This plate closes the underside of one end of a mobile robot and carries its sensors. Points are (x, y) in mm from the robot's middle.

A cross wall is welded on at y −660. The plastic shell's inner faces are at x ±481 and y −826, with corner radius 96, plus a bulge of radius 118 about (−451.5, −778), which blends into both walls by arcs of radius 104 about (−289, −929) and (−584, −600). No finger may pass between.

Threads needed:
- M5 at (±43, −718), (±32, −782), (±195, −744), (±275, −744), (±265, −678)
- M6 for a scanner in the bulge at (−426, −859), (−515, −770)

Screws pass up from below:
- M10 at (±96, −708), for chain wheels
- M5 into shell and liner at (±110, −814), (340, −814), (−320, −804), (−459, −692); these parts need adjustment

A camera looks down through a 54 mm square at (0, −718). We build 80 a year.

The outline follows the shell. I keep 1.5 mm from its straight walls and 3 mm from the bulge, which shuts out a finger there yet lets the formed shell vary a little. The corner away from the bulge therefore gets a radius of 94.5, and a disc of radius 115 makes the ledge for the scanner.

The disc alone would let a finger through where the bulge blends into the walls. It would meet the straight edges in sharp notches, and a 14 mm rod would pass at the end wall and an 18 mm one at the side wall. So both notches are filled out to arcs of radius 100, about (−294.1, −924.5) and (−579.5, −605.3), the second ending at y −660. That leaves a gap of 1 to 3 mm.

Laser-cut S355 plate, 6.35 thick, welds straight to the cross wall and gives the M5 and M6 threads enough depth. Nothing needs bending.

The holes for the shell and liner screws are 6.6 mm for M5, so both can shift 0.8 mm each way before they are tightened. The chain-wheel bolts get 11 mm holes. The camera's square has 4 mm corner radii.

A router chamfers the edges, since the plate is too large to tumble. Threads are cut after welding and kept clear of paint.

CAD program (FreeCAD, mm):

```python
"""End floor."""

import FreeCAD as App
import Part
from FreeCAD import Vector

SKIN = 3.04
PLATE = 6.35
CLEAR = {3: 3.4, 4: 4.5, 5: 5.5, 6: 6.6, 8: 9, 10: 11}
COVER_HOLE = 6.6  # for M5, so that a cover can be set on the welded frame
LENGTH = 1800
WIDTH = 1147
FACE, SIDE, CORNER_R = 830, 485, 100
WALL = 4
POD_R = 122
POD_BLEND_R = 100
POD = (POD_R - WIDTH / 2, POD_R - LENGTH / 2)
LINER, LUG = 10.9, 24  # the wall behind the scanner slot stands this far in
LINER_FEET = [(-320, LINER + SKIN + LUG / 2 - FACE), (LINER + SKIN + LUG / 2 - SIDE, -692)]  # it comes off for the wheel
SKIRT_SCREWS = [(x, 16 - FACE) for x in (-110, 110, 340)]  # from below
UNDERSIDE = 33.5
FLOOR_TOP = UNDERSIDE + PLATE
AXLE_Y = 525
BAY = 135
OUTER_Y = AXLE_Y + BAY
BELLY_SCREWS = [(x, y) for x in (-265, 265) for y in (-153, 153)]
IDLER_X = 96
IDLER_Y = 708
SLIDE_SCREWS = [(-40, 0), (40, 0)]
END_SLIDES = [(-235, -744), (235, -744)]
SCANNER = (-490, -834)
SCANNER_PLACE = App.Placement(Vector(*SCANNER, FLOOR_TOP), App.Rotation(Vector(0, 0, 1), -45))  # it looks along its own -y
BRACKET_SCREWS = [(x, 28) for x in (-63, 63)]
CAMERA_AT = (0, -718)
CAMERA_EARS = (-43, 43)
LAMP_SIZE = 52
INLET_AT, INLET_EARS = (0, -782), (-32, 32)


def holes(d, points):
    return [Part.makeCylinder(d / 2, PLATE, Vector(x, y, 0)) for x, y in points]


def window(size, r, point):
    corner = Vector(point[0] - size[0] / 2, point[1] - size[1] / 2, 0)
    box = Part.makeBox(size[0], size[1], PLATE, corner)
    return box.makeFillet(r, [e for e in box.Edges if e.BoundBox.ZLength > PLATE / 2])


def both(v):
    return -v, v


def shifted(points, by):
    return [(x + by[0], y + by[1]) for x, y in points]


def arc(start, end, centre, r):
    """The shorter arc between two points about a centre."""
    middle = centre + ((start - centre) + (end - centre)).normalize() * r
    return Part.Arc(start, middle, end).toShape()


IDLERS = [(x, -IDLER_Y) for x in both(IDLER_X)]
SCANNER_FEET = [tuple(SCANNER_PLACE.multVec(Vector(*p, 0)))[:2] for p in BRACKET_SCREWS]


def make_end_floor():
    inset = WALL + 1.5  # 1.5 from the shell's straight walls, so that no finger passes there
    x, y = inset - SIDE, inset - FACE
    centre, ledge_r = Vector(*POD, 0), POD_R - WALL - 3  # scanner ledge
    # the ledge blends into both straight edges as the shell does, so that no finger passes there either
    reach, blend_x, blend_y = ledge_r + POD_BLEND_R, x - POD_BLEND_R, y - POD_BLEND_R
    blends = [
        Vector(POD[0] + (reach**2 - (blend_y - POD[1]) ** 2) ** 0.5, blend_y, 0),
        Vector(blend_x, POD[1] + (reach**2 - (blend_x - POD[0]) ** 2) ** 0.5, 0),
    ]
    first, second = [centre + (b - centre).normalize() * ledge_r for b in blends]
    start, end = Vector(blends[0].x, y, 0), Vector(x, blends[1].y, 0)
    ledge_middle = centre + Vector(-1, -1, 0).normalize() * ledge_r

    corner_r = CORNER_R - inset
    corner_centre = Vector(-x - corner_r, y + corner_r, 0)
    corner_start, corner_end = Vector(-x, y + corner_r, 0), Vector(-x - corner_r, y, 0)
    far = Vector(-x, end.y, 0)

    plan = Part.Wire([
        arc(start, first, blends[0], POD_BLEND_R),
        Part.Arc(first, ledge_middle, second).toShape(),
        arc(second, end, blends[1], POD_BLEND_R),
        Part.LineSegment(end, far).toShape(),
        Part.LineSegment(far, corner_start).toShape(),
        arc(corner_start, corner_end, corner_centre, corner_r),
        Part.LineSegment(corner_end, start).toShape(),
    ])
    part = Part.Face(plan).extrude(Vector(0, 0, PLATE))
    part = part.cut(Part.makeBox(WIDTH, BAY, PLATE, Vector(-WIDTH / 2, -OUTER_Y, 0)))  # the plate ends at the cross wall

    cuts = [window((LAMP_SIZE + 2, LAMP_SIZE + 2), 4, CAMERA_AT)]
    cuts += holes(CLEAR[10], IDLERS)
    cuts += holes(COVER_HOLE, SKIRT_SCREWS + LINER_FEET)
    cuts += holes(6, SCANNER_FEET)
    cuts += holes(5, [p for at in END_SLIDES for p in shifted(SLIDE_SCREWS, at)])
    cuts += holes(5, [(x, y - AXLE_Y) for x, y in BELLY_SCREWS if y < 0])
    cuts += holes(5, shifted([(x, 0) for x in CAMERA_EARS], CAMERA_AT) + shifted([(x, 0) for x in INLET_EARS], INLET_AT))
    return part.cut(cuts).removeSplitter()


result = make_end_floor()
Part.show(result)
```
